A drawing machine holds a 74 × 76 mm note sheet flat on its board by two opposite 74 mm edges. This piece holds one edge.

- Two M3 socket screws, 43 mm apart, go into threads in the board. Heads are 5.5 mm across.
- The paper's edge runs parallel to the screw line, 3 mm from it. The paper is 0.1 mm thick.
- The board's own edge is 4 mm from the screw line, on the other side. Nothing may pass it.
- A pen works over the sheet, so at least 66 mm must stay free between the two held edges.
- Hands change the paper often, so there may be no sharp corners.
- Indoor use; the only load is the screws' clamping force.
- 2,000 a year, without special tooling.

A flat strip of 2 mm 5052 does this job with one laser cut and a tumble, which also takes off the sharp edges. It is 61 mm long, so it covers most of the 74 mm edge and runs 9 mm past each screw.

It reaches 7 mm from the screw line. With the paper's edge at 3 mm, that laps the sheet by 4 mm and leaves 76 − 2 × 4 = 68 mm free between the strips.

The screws stand outside the paper, so the sheet needs no holes. Only two round lugs of 3.2 mm radius reach back around the 3.4 mm holes. They stay 0.8 mm inside the board's edge, and between them the strip ends 1 mm past the screw line. The outer corners are rounded to 1 mm.

The model, in build123d:

```python
"""Paper strip."""

from functools import cache
from build123d import *

SHEET = 2
M3_CLEAR = 3.4
STRIP_L = 61
STRIP_PITCH = 43
STRIP_REACH = 7
STRIP_LUG_R = 3.2


def rounded(*corners):
    """An outline through corners (x, y), or (x, y, radius) where they are rounded."""
    with BuildSketch() as outline:
        with BuildLine():
            Polyline(*[corner[:2] for corner in corners], close=True)
        make_face()
        for x, y, radius in (corner for corner in corners if len(corner) == 3):
            fillet(outline.vertices().sort_by_distance((x, y, 0))[0], radius)
    face = outline.face()
    return Sketch([face if face.normal_at().Z > 0 else -face])


def strip_outline():
    """The paper lies on the side of +y."""
    half, lug = STRIP_L / 2, STRIP_PITCH / 2
    with BuildSketch() as outline:
        add(rounded((-half, STRIP_REACH, 1), (-half, 2, 1), (2 - half, 0.3, 1), (-lug, 0.3), (-lug, -1),
                    (lug, -1), (lug, 0.3), (half - 2, 0.3, 1), (half, 2, 1), (half, STRIP_REACH, 1)))
        with GridLocations(STRIP_PITCH, 0, 2, 1):
            Circle(STRIP_LUG_R)
        fillet(outline.vertices().filter_by(lambda v: v.Y < 0.4 and abs(abs(v.X) - lug) < STRIP_LUG_R), 1)
        with GridLocations(STRIP_PITCH, 0, 2, 1):
            Circle(M3_CLEAR / 2, mode=Mode.SUBTRACT)
    return outline.sketch


@cache
def make_paper_strip():
    with BuildPart() as strip:
        extrude(strip_outline(), SHEET)
    return strip.part


result = make_paper_strip()
```
